The elbow of a small robot arm, a black aluminium casting, has an opening 44 mm wide on top, through which a fitter reaches the motor's plugs, and this part closes it against splashed drinks. With x along the arm from the elbow's axis and y across it, the opening runs from x = −2 to 98 mm in a flat face that has M3 threads, 8 mm deep, at x = −8, y = ±31 and x = 100, y = ±17 mm. The casting's rounded skin would rise up to 11 mm above that face and goes on from x = 112 mm, about 9 mm above it, and the part must continue it smoothly, as the elbow swings close to its neighbour; 24 are needed a year.

The outside is given by the casting: a surface curved both ways, cut off by a flat face. Milling it would be slow, and a mould can't pay at 24 a year. It is therefore printed in PA12 powder, which needs no draft or supports, and painted black like the arm.

I take the casting's own skin above the face as the outer surface, so the two run on without a step. At the front the cover stops 0.5 mm short of the casting's shoulder. The wall is 2.5 mm, which leaves about 8 mm of height inside for the cables.

Four columns, 9 mm across, stand on the face at the threads and take the screws' force, so that the thin roof isn't bent. Each has a 6 mm counterbore that ends 3 mm above the face. An M3 × 10 screw then has 7 mm in its thread, and its head lies below the surface. The flat rim leaves room for a bead of liquid gasket. Each column's foot, 2.8 mm wide round its screw hole, must get a ring of it too: a drink that stands in a counterbore would otherwise creep past the screw and under the column to the plugs.

CAD program (CadQuery, mm):

```python
"""Elbow cover. The origin lies on the elbow's axis, and the casting's flat face at z = 82."""

import math
import cadquery as cq

ELBOW_FRONT = 190
ELBOW_TOP = 82
ELBOW_SEAM = 112
ELBOW_ROWS = [(0, -60, 93, -54, 54, 5), (55, -52, 93, -54, 54, 4.4), (120, -30, 91, -53, 53, 3), (170, -18, 88, -52, 52, 2.1), (ELBOW_FRONT + 3, -17, 87, -52, 52, 2)]
COVER_WALL = 2.5
ELBOW_SCREWS = [(x, y) for x, h in ((-8, 31), (100, 17)) for y in (-h, h)]
CLEAR = {3: 3.4, 4: 4.5, 5: 5.5, 6: 6.6, 8: 9, 10: 11, 12: 13}


def level(z):
    return cq.Workplane("XY", origin=(0, 0, z))


def section(x, y0, y1, z0, z1, n, slope):
    """The outline across X at x, widest at z = 0, from where both halves lean in by the draft. n: 2 an ellipse, 6 nearly square."""
    y, half, edges = (y0 + y1) / 2, (y1 - y0) / 2, []
    for high in (z1, z0):
        lean = min(slope * abs(high), 0.6 * half)
        turns = [k * math.pi / 400 for k in range(401)]
        rise = [abs(math.sin(t)) ** (2 / n) if 0 < k < 400 else 0 for k, t in enumerate(turns)]
        fine = [cq.Vector(x, y + (half - lean * r) * math.copysign(abs(math.cos(t)) ** (2 / n), math.cos(t)), high * r) for t, r in zip(turns, rise)]
        run = [0]
        for a, b in zip(fine, fine[1:]):
            run.append(run[-1] + (b - a).Length)
        points = [fine[0]]
        for k in range(1, 16):
            s = run[-1] * k / 16
            i = sum(r <= s for r in run) - 1
            points.append(fine[i] + (fine[i + 1] - fine[i]) * ((s - run[i]) / (run[i + 1] - run[i])))
        points.append(fine[-1])
        ways = [cq.Vector(0, -lean, way * high).normalized() * (run[-1] / 16) for way in (1, -1)]
        edges.append(cq.Edge.makeSpline(points, tangents=ways, parameters=list(range(17)), scale=False))
    return cq.Wire.assembleEdges(edges)


def barrel(row, depth):
    """Rows that close a body over depth, as a barrel about the joint's axis with the same round edges as its sides."""
    x, y0, y1, z0, z1, n = row
    y, out = (y0 + y1) / 2, []
    for f in (0.99, 0.96, 0.91, 0.84, 0.75, 0.64, 0.52, 0.4, 0.28, 0.18, 0.1):
        reach = math.sqrt(1 - f * f)
        wide = (1 - reach ** n) ** (1 / n) * (0.55 + 0.45 * min(f / 0.4, 1) ** 0.5)
        out.append((x + depth * reach, y + (y0 - y) * f, y + (y1 - y) * f, z0 * wide, z1 * wide, 2 + (n - 2) * f))
    return out


def even(rows):
    """Rows at even steps, on curves that pass through the given ones and never overshoot them."""
    steps = [math.hypot(b[0] - a[0], max(abs(v - u) for u, v in zip(a[1:5], b[1:5]))) for a, b in zip(rows, rows[1:])]
    rates = [[(v - u) / h for u, v in zip(a, b)] for a, b, h in zip(rows, rows[1:], steps)]
    slopes = [rates[0], *([2 * p * q / (p + q) if p * q > 0 else 0 for p, q in zip(a, b)] for a, b in zip(rates, rates[1:])), rates[-1]]
    out, count = [], min(max(round(sum(steps) / 13), 20), 48)
    for i in range(count):
        s, k = i * sum(steps) / (count - 1), 0
        while k < len(steps) - 1 and s > steps[k]:
            s, k = s - steps[k], k + 1
        t, h = s / steps[k], steps[k]
        out.append([(1 + 2 * t) * (1 - t) ** 2 * a + t * (1 - t) ** 2 * h * p + t * t * (3 - 2 * t) * b + t * t * (t - 1) * h * q for a, b, p, q in zip(rows[k], rows[k + 1], slopes[k], slopes[k + 1])])
    return out


def body(rows, start, wall=0, draft=1.5):
    """A smooth solid through rows. start: the radius of a barrel beyond the first row. wall: the room inside that wall."""
    rows = [(x, y0 + wall, y1 - wall, z0 + wall, z1 - wall, n) for x, y0, y1, z0, z1, n in rows]
    rows = even([*barrel(rows[0], wall - start)[::-1], *rows])
    beside = [(rows[max(k - 1, 0)], rows[min(k + 1, len(rows) - 1)]) for k in range(len(rows))]
    steep = [min(math.hypot(1, max(abs(b[1] - a[1]), abs(b[2] - a[2])) / (b[0] - a[0])), 4) for a, b in beside]
    at = cq.Location(cq.Plane.XZ())
    return cq.Solid.makeLoft([section(*row, math.tan(math.radians(draft)) * s).moved(at) for row, s in zip(rows, steep)])


def elbow_skin(wall=0):
    return cq.Workplane(obj=body(ELBOW_ROWS, start=64, wall=wall))


u = (-100, ELBOW_SEAM - 0.5)
v = (-90, 90)
screws = ELBOW_SCREWS
d = 3
middle = (sum(u) / 2, sum(v) / 2)

room = (
    elbow_skin(COVER_WALL)
    .intersect(
        level(ELBOW_TOP - 1)
        .center(*middle)
        .box(u[1] - u[0] - 2 * COVER_WALL, v[1] - v[0] - 2 * COVER_WALL, 40, centered=(True, True, False))
    )
    .cut(level(ELBOW_TOP - 2).pushPoints(screws).circle((2 * d + 3) / 2).extrude(44))
)

shell = (
    elbow_skin()
    .intersect(
        level(ELBOW_TOP)
        .center(*middle)
        .box(u[1] - u[0], v[1] - v[0], 40, centered=(True, True, False))
    )
    .cut(room)
    .cut(level(ELBOW_TOP + d).pushPoints(screws).circle(d).extrude(40 - d))
    .cut(level(ELBOW_TOP - 1).pushPoints(screws).circle(CLEAR[d] / 2).extrude(41))
)

result = shell
```
